A belt idler turns on two ball bearings on a fixed axle. This part keeps the bearings' inner rings apart.

- Bearings: 6202, bore 15, width 11 mm, inner ring 21.4 mm across at its face. They sit flush with both ends of an idler 56 mm wide.
- Axle: 14.98 mm, ground, pushed in from one side during assembly.
- The idler's bore between the bearings is 30 mm.
- Side push from the belt: about 210 N.
- The part stands still while the idler and the outer rings turn round it.
- The faces must be square, so that the rings don't tilt.

The space between the inner rings is 56 - 2 x 11 = 34 mm, and this sets the length. The rest follows from touching the inner rings and nothing else.

An outside diameter of 20 mm stays within the 21.4 mm ring face, clear of the seals, and leaves 5 mm to the idler's bore. The 15.2 mm bore slips over the axle with 0.2 mm of play, so the axle finds its place in the bearings and not in the sleeve.

That leaves a wall of 2.4 mm. The 210 N side push on 114 mm² of end face gives 1.8 MPa, which is nothing for C45.

It is turned and faced to length, which gives square ends. The outer edges are chamfered by 0.3 mm so that no burr holds a ring off.

The model, in FreeCAD:

```python
"""Ram idler sleeve."""

import FreeCAD as App
import Part
from FreeCAD import Vector

PULLEY_SPARE = 6
CROSSWISE_BELT_W = 50
IDLER_BEARING = (15, 35, 11, 21.4)


def sleeve(bore, outside, length):
    body = Part.makeCylinder(outside / 2, length)
    rims = [e for e in body.Edges if isinstance(e.Curve, Part.Circle)]
    body = body.makeChamfer(0.3, rims)
    return body.cut(Part.makeCylinder(bore / 2, length + 2, Vector(0, 0, -1)))


def idler_sleeve(belt_width):
    return sleeve(IDLER_BEARING[0] + 0.2, 20, belt_width + PULLEY_SPARE - 2 * IDLER_BEARING[2])


def make_ram_idler_sleeve():
    return idler_sleeve(CROSSWISE_BELT_W)


result = make_ram_idler_sleeve()
Part.show(result)
```
